Seven of these square corner pieces hold upright plates in each ball shooter; we need 70,000 a year. Pupils screw them on and off about 20 times, and should not have to hold a nut behind them. Screws are M3.

Five join a side rail to a chute floor 1.6 mm thick. The piece lies under the floor and outside the rail. The floor's screw is 10 mm inside the rail's outer face; the rail's screws are 11 and 21 mm above the floor's underside. Two of the five stand only 10 mm apart, centre to centre, and a 40 g servo hangs on posts on their upper screws.

Two stand on a deck and hold a wall against their outer face. The deck's screws are 6.2 and 16.2 mm from that face, and the wall's is 22.2 mm above the deck. A ball presses on the wall with 3 N, 20 mm up.

Without nuts, the thread has to be in the bracket, so it is steel with six holes tapped M3. I stamp and bend it from 1.2 mm DC01 strip, then nickel plate it. That thickness gives 2.4 turns of thread; whether they last 20 builds is to be tested.

Two brackets stand 10 mm apart, so the width is 6.5 mm, which leaves 3.5 between them.

From the outer corner, the foot's holes are at 6.2, 11.2 and 16.2 mm, and the leg's at 12.2, 17.2 and 22.2. The chute uses the foot's middle hole and the leg's outer two. The wall uses the other two in the foot and the last in the leg. One pattern thus serves both jobs, on a foot of 20 and a leg of 25.5 mm.

If one bracket took the whole 3 N, that is 60 N mm. Across a foot hole the section modulus is 0.84 mm³: 71 MPa, half of what the softest DC01 yields at.

The model, in build123d:

```python
"""Angle bracket."""

import math
from build123d import *

PITCH = 10  # hole grid; plates have an extra row on each middle line
STEP = PITCH / 2
SHEET, BEND_R = 1.2, 1  # brackets: strip thickness, inner radius
NARROW = 6.5
LEG_CORNER = 1
SHORT_LEG = 20
LONG_LEG = 25.5
SHORT_HOLES = [SHEET + STEP * k for k in (1, 2, 3)]
LONG_HOLES = [SHEET + 11 + STEP * k for k in range(3)]
M3 = 3


def cos(degrees):
    return math.cos(math.radians(degrees))


def sin(degrees):
    return math.sin(math.radians(degrees))


def leg_plane(bend):
    return Plane(origin=(0, 0, 0), x_dir=(-cos(bend), 0, sin(bend)), z_dir=(sin(bend), 0, cos(bend)))


def bracket(width, foot, leg, bend, foot_holes, leg_holes, hole, lines=(0,), sheet=SHEET, radius=BEND_R):
    """A strip whose leg is bent up from the flat by so many degrees."""
    tangent = (radius + sheet) * sin(bend / 2) / cos(bend / 2)
    with BuildPart() as part:
        for plane, length, holes in ((Plane.XY, foot, foot_holes), (leg_plane(bend), leg, leg_holes)):
            with BuildSketch(plane) as flange:
                with Locations((tangent, 0)):
                    Rectangle(length - tangent, width, align=(Align.MIN, Align.CENTER))
                fillet(flange.vertices().group_by(Axis.X)[-1], LEG_CORNER)
                with Locations([(x, y) for x in holes for y in lines]):
                    Circle(hole / 2, mode=Mode.SUBTRACT)
            extrude(amount=sheet)
        with BuildSketch(Plane.YZ.offset(tangent)):
            Rectangle(width, sheet, align=(Align.CENTER, Align.MIN))
        revolve(axis=Axis((tangent, 0, radius + sheet), (0, 1, 0)), revolution_arc=bend)
    return part.part


ANGLE_BRACKET = dict(width=NARROW, foot=SHORT_LEG, leg=LONG_LEG, bend=90, foot_holes=SHORT_HOLES, leg_holes=LONG_HOLES, hole=M3)  # tapped

result = bracket(**ANGLE_BRACKET)
```
